- Connects a ribbon tail, a bypass diode's cathode and, in one box of two, an output lead. Carries 17.45 A and spreads the diode's 5.6 W into potting.
- Datum: x, y from the midpoint between two tails; z from the box's seats.
- Own tail: 8 mm wide, rises at x 3.2, folds flat to x 8.5.
- Lead core: along y = 0, from the +x end to x 9.5. Its 6 mm jacket ends at x 16 and reaches 1.2 mm below the seats.
- Diode tab: x -27.6 to -17.4, y -2.8 to 7.65.
- Plastic posts, 2 mm: (12, ±4.75), (-13.2, 4.75), (-31.8, 4.75).
- On the seats, the other terminal, up to 14 V apart, ends at x -4.2 and fills the -y side to y -0.6; to -4.5 for x -29.3 to -15.7; to 4.6 for x -9.4 to -4.2. Its fin, y -9.4 to -8.6, runs on to x 15.5 at z 2.4 to 11.
- Box walls: x -35.3 and 19.3, y ±9.8. Potting ends at z 13.5.
- -40 °C outdoors to about 130 °C with the diode conducting.
- A million a year.

This piece is both conductor and heat spreader, so I make it of copper. It is stamped from 0.8 mm strip in a progressive die and tinned for soldering.

A land 11.2 mm wide takes the diode's whole tab with 0.5 mm to spare at its sides, so heat leaves over the full face. At the other end a broad pad takes the folded tail over 4.3 x 8 mm, and the lead core 1 mm beyond it.

Between them the plate has to pass round the other tail's pad, and only 2 mm of flat width remains. That alone would be 1.6 mm² for 17.45 A. I therefore fold the long edge up into a fin that runs the full 49.8 mm. With it, the neck has 13.3 x 0.8 = 10.6 mm², or 1.6 A/mm². The fin stands 11 mm above the seats and spreads heat along the box.

The bend's inside radius is one thickness. A 1.2 mm gap to the other terminal fills with potting. Four 2.3 mm holes fit over the posts.

The part in CadQuery (millimetres):

```python
"""Outer terminal. x and y are the brief's; z = 0 lies 3.5 mm below the seats, so the plate's underside is at z 3.5."""

import cadquery as cq

TERMINAL_T, TERMINAL_Z, TERMINAL_Y, TERMINAL_GAP, FIN_Z = 0.8, 3.5, 7.8, 1.2, 14.5
LEAD_PAD_X, LEAD_PAD_Y, TAIL_PAD_X, NECK_X, NECK_Y, DIODE_PAD_X = 15.5, -7.4, 4.2, -10, 5.2, -34.3
POST_XS = (12, -13.2, -31.8)
POST_Y = 4.75
POST_HOLE_D = 2.3
DIODE_X, LAND_W, SPLIT_Y = -22.5, 12.4, 3.9  # the terminals part between the diode's body and its feet
POSTS = [(x, y) for x in POST_XS for y in (-POST_Y, POST_Y)]

gap = TERMINAL_GAP / 2
land, step = LAND_W / 2 - gap, gap - SPLIT_Y
plan = [(DIODE_PAD_X, TERMINAL_Y), (DIODE_PAD_X, gap),
        (DIODE_X - land, gap), (DIODE_X - land, step), (DIODE_X + land, step), (DIODE_X + land, gap),
        (NECK_X - gap, gap), (NECK_X - gap, NECK_Y + gap), (TAIL_PAD_X, NECK_Y + gap),
        (TAIL_PAD_X, LEAD_PAD_Y), (LEAD_PAD_X, LEAD_PAD_Y), (LEAD_PAD_X, TERMINAL_Y)]

plate = (
    cq.Workplane("XY", origin=(0, 0, TERMINAL_Z))
    .polyline(plan).close()
    .extrude(TERMINAL_T)
    .pushPoints(POSTS)
    .circle(POST_HOLE_D / 2)
    .cutBlind(TERMINAL_T)
)

# the inside radius of the fold is one thickness
fin_y = TERMINAL_Y + TERMINAL_T
bend_z = TERMINAL_Z + 2 * TERMINAL_T
fold = (
    cq.Workplane("YZ", origin=(DIODE_PAD_X, 0, 0))
    .moveTo(TERMINAL_Y - 1, TERMINAL_Z)
    .lineTo(TERMINAL_Y, TERMINAL_Z)
    .tangentArcPoint((fin_y + TERMINAL_T, bend_z), relative=False)
    .lineTo(fin_y + TERMINAL_T, FIN_Z)
    .lineTo(fin_y, FIN_Z)
    .lineTo(fin_y, bend_z)
    .tangentArcPoint((TERMINAL_Y, TERMINAL_Z + TERMINAL_T), relative=False)
    .lineTo(TERMINAL_Y - 1, TERMINAL_Z + TERMINAL_T)
    .close()
    .extrude(LEAD_PAD_X - DIODE_PAD_X)
)

result = plate.union(fold)
```
